On one side of a robot's wrist, cables loop round the swing axis. They need a lid that takes knocks from fixtures and comes off for repairs. Datum: the swing axis on the housing's machined face; x forward, z up, heights outward.
- The face's outline is a belt round two circles of R118, at x 22 and x −270.
- M6 threads in it, 16 mm deep, at x 91, z ±82; x −117, z ±107; and x −262, z ±107.
- Cables and clamps inside stand up to 65 mm high.
- The lid may stand out 100 mm at most, and it sweeps past hoses, so no sharp edges.
- It rides at the end of a long arm, where every kilogram counts.
- Splashes, dust and weld spatter.
- 800 a year.

Aluminium A356 weighs well under half as much as iron and still takes a knock, and a sand casting gives a deep, rounded shell from a simple pattern.

The lid is 80 mm high. Its crown is 7 mm thick, which leaves 73 mm inside for the 65 mm of cables; the sides are about 9 mm. They have 3° of draft, and a 38 mm radius runs round the crown, so a hose slides over it. A low ring, 3 mm high, stands on the crown.

The screws don't run the full height. Each sits in a scallop whose floor is 18 mm above the joint, so an M6 × 30 screw reaches 12 mm into the housing and its head is sheltered. Inside, the metal stays thick round each scallop, so the wall isn't cut through. Where the scallops break out through the side, plain milling would leave rims as sharp as 40°, which could cut a hose, so the rims are rounded to 2 mm. The outer edges of the scallops' floors are nearly square, and are broken by 0.5 mm by hand.

Only the joint face, the scallops with their rims and the holes are machined; then the lid is painted. Splashes would creep in between bare metal faces, so the fitter lays a bead of soft silicone sealant on the joint face, inside the screws. It is a neutral-curing kind, which doesn't corrode the plugs inside. The lid still comes off for repairs, and goes back on a fresh bead.

The model, in build123d:

```python
"""Wrist cable cover. The origin is on the swing axis; y points outward, and the housing's machined face lies at y = 165."""

import math
from collections import namedtuple
from functools import cache
from build123d import *

STOCK = 3  # machining stock on castings
LEAD_IN, JIG_POINT = 1, 118  # a fitted bore's chamfer; the point angle of the jigs' drills
CLEAR = {3: 3.4, 4: 4.5, 5: 5.5, 6: 6.6, 8: 9, 10: 11, 12: 13.5, 16: 17.5}
SPOT = {6: 13, 8: 16, 10: 19, 12: 21, 16: 27}
ORIGIN = (0, 0)
Seat = namedtuple("Seat", "name way floor top circles fit")  # a milled face or bore: what lies within a belt round the circles
Holes = namedtuple("Holes", "name way level places d depth kind pitch angle", defaults=(0, 140))  # kind: drill, tap or ream; the angle of the drill's point
Gear = namedtuple("Gear", "module teeth shift width backlash", defaults=(0.1,))  # backlash: what comes off each tooth


def point(axis, level, at=ORIGIN):
    return {"X": Vector(level, *at), "Y": Vector(at[0], level, at[1]), "Z": Vector(*at, level)}[axis[-1]]


def sign(way):
    return -1 if way[0] == "-" else 1


def polar(radius, angle, about=ORIGIN):
    return about[0] + radius * math.cos(math.radians(angle)), about[1] + radius * math.sin(math.radians(angle))


def rounded(points):
    """The path round corners (u, v, radius): for each corner, where its arc starts, peaks and ends."""
    path = []
    for before, here, after in zip(points[-1:] + points[:-1], points, points[1:] + points[:1]):
        at, radius = Vector(*here[:2]), here[2] if len(here) > 2 else 0
        back, on = (Vector(*before[:2]) - at).normalized(), (Vector(*after[:2]) - at).normalized()
        half = math.acos(max(-1, min(1, back.dot(on)))) / 2
        run = radius / math.tan(half) if radius else 0
        path.append((at + back * run, at + (back + on).normalized() * (radius / math.sin(half) - radius) if radius else at, at + on * run))
    return path


def belt(circles):
    """The path of a belt anticlockwise round circles (u, v, radius); a negative radius is an idler that presses it in."""
    normals = [math.degrees(math.atan2(b[1] - a[1], b[0] - a[0]) - math.acos((a[2] - b[2]) / math.dist(a[:2], b[:2]))) for a, b in zip(circles, circles[1:] + circles[:1])]
    path = []
    for (u, v, radius), come, go in zip(circles, normals[-1:] + normals[:-1], normals):
        sweep = (go - come) % 360 if radius > 0 else -((come - go) % 360)
        path.append(tuple(Vector(*polar(radius, come + sweep * f, (u, v))) for f in (0, 0.5, 1)))
    return path


def grown(circles, by):
    return [(u, v, radius + by) for u, v, radius in circles]


def sketch(path, plane=Plane.XY):
    edges = []
    for (start, peak, end), following in zip(path, path[1:] + path[:1]):
        if (end - start).length > 1e-6:
            edges.append(Edge.make_three_point_arc(start, peak, end))
        if (following[0] - end).length > 1e-6:
            edges.append(Edge.make_line(end, following[0]))
    with BuildSketch(plane) as drawn:
        add(Face(Wire(edges)))
    return drawn.sketch


def across(axis, level):
    return {"X": Plane.YZ.offset(level), "Y": Plane.XZ.offset(-level), "Z": Plane.XY.offset(level)}[axis[-1]]


def slab(axis, path, start, end, edge=0, foot=0, taper=0):
    """An outline extruded along an axis, with draft, and with its far edge and its foot rounded."""
    way = point(axis, 1 if end > start else -1)
    with BuildPart() as body:
        extrude(sketch(path, across(axis, start)), abs(end - start), dir=way)
        if taper:
            draft([f for f in body.faces() if abs(f.normal_at().dot(way)) < 0.5], Plane(point(axis, start), z_dir=way), taper)
        for radius, which in ((edge, -1), (foot, 0)):
            if radius:
                fillet(body.faces().sort_by(Axis((0, 0, 0), way))[which].edges(), radius)
    return body.part


def turned(profile, axis="Z", at=ORIGIN):
    """A profile of (diameter, level, corner radius) revolved about an axis."""
    outward, along = point(axis, 0, (1, 0)), point(axis, 1)
    with BuildPart() as body:
        revolve(sketch(rounded([(d / 2, *rest) for d, *rest in profile]), Plane(point(axis, 0, at), outward, outward.cross(along))), Axis(point(axis, 0, at), along))
    return body.part


def drum(axis, d, start, end, at=ORIGIN, edge=0, bore=0):
    return turned([(bore, start), (d, start), (d, end, edge), (bore, end)], axis, at)


def cut(*shapes):
    add(list(shapes), mode=Mode.SUBTRACT)


def seat(name, way, floor, top, d, at=ORIGIN, fit=False):
    return Seat(name, way, floor, top, [(*at, d / 2)], fit)


def bolted(name, way, level, places, size, depth, top=None):
    """Clearance holes; with top, counterbores or spot faces from there down to the level."""
    return [*(seat(name + " spot face", way, level, top, SPOT[size], at) for at in places if top is not None), Holes(name, way, level, places, CLEAR[size], depth, "drill")]


def drill_point(d, angle=140):
    return d * round(0.5 / math.tan(math.radians(angle / 2)), 2) if d <= 25 else 0  # larger drills are flat


def cutters(feature):
    way = sign(feature.way)
    if isinstance(feature, Holes):
        d, mouth, floor = feature.d, feature.level + way * 0.5, feature.level - way * feature.depth
        profile = [(0, mouth), (d, mouth), (d, floor)]
        if feature.kind == "tap" or feature.kind == "ream" and feature.angle != JIG_POINT:  # in a jig the reamer goes as deep as the drill
            d, under = (d - feature.pitch, 2 * feature.pitch) if feature.kind == "tap" else (d - 0.2, 2)
            profile += [(d, floor), (d, floor := floor - way * under)]
        tool = turned([*profile, (0, floor - way * drill_point(d, feature.angle))], feature.way)
        return [tool.moved(Pos(point(feature.way, 0, at))) for at in feature.places]
    if len(feature.circles) > 1:
        return [slab(feature.way, belt(feature.circles), feature.floor, feature.top)]
    (*at, radius), top = feature.circles[0], feature.top
    mouth = [(2 * radius, top - way * LEAD_IN), (2 * (radius + LEAD_IN), top)] if feature.fit else [(2 * radius, top)]
    return [turned([(0, feature.floor), (2 * radius, feature.floor), *mouth, (0, top)], feature.way, at)]


def machine(features):
    if features:
        cut(*(tool for feature in features for tool in cutters(feature)))


def centres(a, b):
    return a.module * (a.teeth + b.teeth) / 2


PINION_5, IDLER_5, WHEEL_5 = Gear(2, 24, 0, 18), Gear(2, 68, 0, 16), Gear(2, 110, 0, 16)
IDLER_AT = (-centres(IDLER_5, WHEEL_5), 0)
MOTOR_5_AT = (IDLER_AT[0] - centres(PINION_5, IDLER_5), 0)
WRIST_LEFT = 165
CABLE_SIDE = [(22, 0, 118), (*MOTOR_5_AT, 118)]
CABLE_COVER_Y = 245
COVER_WALL = 7
COVER_LIP = 18
RIM = 2  # radius of the scallops' rims, which would otherwise be as sharp as 40 degrees; their floors' outer edges are broken by hand
CABLE_COVER_SCREWS = [(x, v * z) for x, z in (polar(107, 50, CABLE_SIDE[0][:2]), (-117, 107), (-262, 107)) for v in (1, -1)]


def clip_groove(clip, axis, level, at=ORIGIN):
    bore, outside = sorted((clip.groove, clip.edge))
    return drum(axis, outside, level, level + sign(axis) * clip.width, at, bore=bore)


def cover_casting(plan, way, face, crown, edge, screws):
    out = sign(way)
    with BuildPart() as room:
        add(slab("Y", belt(grown(plan, -COVER_WALL - 2)), face - out * 5, crown - out * COVER_WALL, edge=edge - COVER_WALL, taper=3))
        cut(*(turned([(0, face - out * 8), (34, face - out * 8), (42, crown), (0, crown)], "Y", at) for at in screws))
    with BuildPart() as body:
        add(slab("Y", belt(plan), face - out * STOCK, crown, edge=edge, taper=3))
        cut(room.part)
    return body.part


def cover_cuts(plan, way, face, crown, screws):
    out, back = sign(way), "Y" if way == "-Y" else "-Y"
    return [Seat("joint face", back, face, face - out * (STOCK + 1), grown(plan, 2), False),
            *(seat("scallop", way, face + out * COVER_LIP, crown, 27, at) for at in screws),
            *bolted("cover screws", way, face + out * COVER_LIP, screws, 6, COVER_LIP + 2)]


@cache
def cable_cover_casting():
    with BuildPart() as body:
        add(cover_casting(CABLE_SIDE, "Y", WRIST_LEFT, CABLE_COVER_Y, 38, CABLE_COVER_SCREWS))
        add(turned([(150, CABLE_COVER_Y - 4), (172, CABLE_COVER_Y - 4), (166, CABLE_COVER_Y + 3, 2), (152, CABLE_COVER_Y + 3, 2), (144, CABLE_COVER_Y - 1)], "Y", (-8, 0)))  # raised ring
    return body.part


CABLE_COVER_CUTS = cover_cuts(CABLE_SIDE, "Y", WRIST_LEFT, CABLE_COVER_Y, CABLE_COVER_SCREWS)
blank = cable_cover_casting()
features = CABLE_COVER_CUTS
grooves = ()  # the joint face gets a bead of silicone sealant, which isn't drawn


def rims(edges):
    """The edges in which the scallops' walls break out through the lid's outside."""
    walls = [(f.floor, *f.circles[0]) for f in features if f.name == "scallop"]
    middles = [(edge, edge @ 0.5) for edge in edges]
    return [edge for edge, at in middles for floor, x, z, radius in walls if at.Y > floor + 1 and abs(math.dist((at.X, at.Z), (x, z)) - radius) < 0.01]

with BuildPart() as body:
    add(blank)
    machine(features)
    for groove in grooves:
        cut(clip_groove(*groove))
    fillet(rims(body.edges()), RIM)

result = body.part
```
